- Fixed foot of a robot arm's first joint, on top of a pedestal. Electronics hang below it and two sockets go in its side.
- Datum: the pedestal's top face, z = 0; angles from the power socket.
- Pedestal: 104 H7 bore, 3.5 mm deep, with an O-ring round it; 136 mm outside; six M6 threads on a 124 mm circle, first at 30°; a 6 mm pin at 180° on it, 6 mm proud.
- Joint on top, 112 mm across, face no higher than z = 45: hub with a 39.96 mm spigot 3 mm long, twelve M5 screws on a 56 mm circle reaching 9 mm in, first at 15°, and a 3 mm pin at 0°. A rubber ring has a rib 92 to 97.6 mm across, 1.5 mm deep, and laps 1.5 mm down outside 102 mm.
- Electronics: 92 mm round, 40 mm below the datum, on four 70 mm hexagon standoffs, 5.5 mm across flats, with M3 studs on an 82 mm circle at 45°.
- Two M16 panel sockets with 21 mm flanges, at 0 and 60°.
- 210 N m overturning, 204 N m twisting. IP54.
- 500 a year.

At 500 a year a casting tool isn't needed for a plain round pot, so it is turned from 6061, then milled and drilled, and anodised dark.

The roof, at z = 39, is 9 mm thick, which gives the joint's M5 screws their full 9 mm of thread. Groove and step for the rubber ring are cut into its top. The electronics hang in the pedestal, so the 96 mm bore below the roof need only clear their standoffs, 88 mm over the corners. That leaves an 8 mm wall in the 112 mm barrel. The sockets seat in flat recesses 22 mm across, with 6 mm of wall behind them.

The foot is a flange 136 mm across and 9 mm thick. Six M6 at 12 N m pull 10 kN each. Overturning puts 4 × 210 / (6 × 0.124) = 1.1 kN on the worst screw, and friction holds 60,000 × 0.15 × 0.062 = 558 N m against 204. A 103.96 mm pilot centres the base. The pin only clocks it, so it sits in a slot that points at the centre.

The model, in CadQuery:

```python
"""Base."""

import math
import cadquery as cq


class LARGE:
    d = 112
    floor = 9  # housing
    step_d, rib_bore, link_bore, link_pcd, link_n, link_m, dowel = 102, 92, 40, 56, 12, 5, 3  # face for the neighbour


FIT = 0.04
CLOSE = 0.02
PIN_PRESS = 0.02
SQUEEZE = 0.25
SLOT_LEN = {3: 4, 4: 5, 6: 8}  # of the slot for each size of dowel
FACE_CORD, GROOVE_W = 2, 2.8  # cord and width that set the groove for the rubber ring's rib
GROOVE_H = FACE_CORD * (1 - SQUEEZE)
STEP = 1.5
PILOT = 3
LEAD_IN = 0.5
CLEAR = {2: 2.4, 2.5: 2.9, 3: 3.4, 4: 4.5, 5: 5.5, 6: 6.6, 8: 9}
FLANGE_D = 136
BASE_PCD = 124
BASE_N = 6
BASE_AT = 30
BASE_M = 6
BASE_PILOT = 104
BASE_BORE = 96
BASE_PIN = 6
BASE_H, BASE_FLANGE = 39, 9
PIN_OUT = 6  # how far the pedestal's pin stands proud; it clocks the base, in a slot
SOCKET_Z, SOCKET_M, SOCKET_SEAT, SOCKET_FLANGE = 22, 16, 54, 21
STOP_AT = 60
STOP_Z = 21
STOP_M = 16
STOP_FLANGE = 21
SAFETY_PCD = 82


def polar(radius, angle):
    return radius * math.cos(math.radians(angle)), radius * math.sin(math.radians(angle))


def pattern(pcd, count, start=None):
    """Spots on a bolt circle; without a start they straddle the x axis."""
    return [polar(pcd / 2, (180 / count if start is None else start) + 360 * k / count) for k in range(count)]


def radial(angle, z):
    """A plane on the axis whose z points outward."""
    return cq.Plane(origin=(0, 0, z), xDir=(0, 0, 1), normal=(*polar(1, angle), 0))


roof = BASE_H - LARGE.floor
bore_r, pilot_r, flange_r = BASE_BORE / 2, (BASE_PILOT - FIT) / 2, FLANGE_D / 2
body = (
    cq.Workplane("XZ")
    .polyline([
        (bore_r, -PILOT + 0.3), (bore_r + 0.3, -PILOT),
        (pilot_r - LEAD_IN, -PILOT), (pilot_r, -PILOT + LEAD_IN), (pilot_r, 0),
        (flange_r - 1, 0), (flange_r, 1), (flange_r, BASE_FLANGE - 1), (flange_r - 1, BASE_FLANGE),
        (LARGE.d / 2, BASE_FLANGE), (LARGE.d / 2, BASE_H), (0, BASE_H), (0, roof), (bore_r, roof),
    ])
    .close()
    .revolve(360, (0, 0, 0), (0, 1, 0))
)

# The face that the joint's hub is screwed to: step, pilot bore, threads, dowel hole, and the groove for a joint ring's rib
body = (
    body.faces(">Z").workplane(origin=(0, 0, 0)).tag("link")
    .circle(LARGE.d).circle(LARGE.step_d / 2).cutBlind(-STEP)
    .workplaneFromTagged("link")
    .cskHole(LARGE.link_bore, LARGE.link_bore + 2 * LEAD_IN, 90)
    .workplaneFromTagged("link")
    .pushPoints(pattern(LARGE.link_pcd, LARGE.link_n)).hole(LARGE.link_m)
    .workplaneFromTagged("link")
    .pushPoints([(LARGE.link_pcd / 2, 0)]).hole(LARGE.dowel - PIN_PRESS)
    .workplaneFromTagged("link")
    .pushPoints(pattern(SAFETY_PCD, 4)).hole(3)
    .workplaneFromTagged("link")
    .circle(LARGE.rib_bore / 2 + GROOVE_W).circle(LARGE.rib_bore / 2).cutBlind(-GROOVE_H)
)

screws = (
    cq.Workplane("XY")
    .pushPoints(pattern(BASE_PCD, BASE_N, BASE_AT))
    .circle(CLEAR[BASE_M] / 2)
    .extrude(BASE_FLANGE)
)
# A dowel that only clocks a piece sits in a slot, which points at the pilot or at the other dowel
pin_slot = (
    cq.Workplane("XY")
    .center(-BASE_PCD / 2, 0)
    .slot2D(SLOT_LEN[BASE_PIN], BASE_PIN + CLOSE)
    .extrude(PIN_OUT + 1)
)
body = body.cut(screws).cut(pin_slot)

for angle, z, m, flange in ((0, SOCKET_Z, SOCKET_M, SOCKET_FLANGE), (STOP_AT, STOP_Z, STOP_M, STOP_FLANGE)):
    start = BASE_BORE / 2 - 3
    bore = cq.Workplane(radial(angle, z)).workplane(offset=start).circle(m / 2).extrude(LARGE.d - start)
    seat = (
        cq.Workplane(radial(angle, z))
        .workplane(offset=SOCKET_SEAT)
        .circle((flange + 1) / 2)
        .extrude(LARGE.d - SOCKET_SEAT)
    )
    body = body.cut(bore).cut(seat)

result = body
```
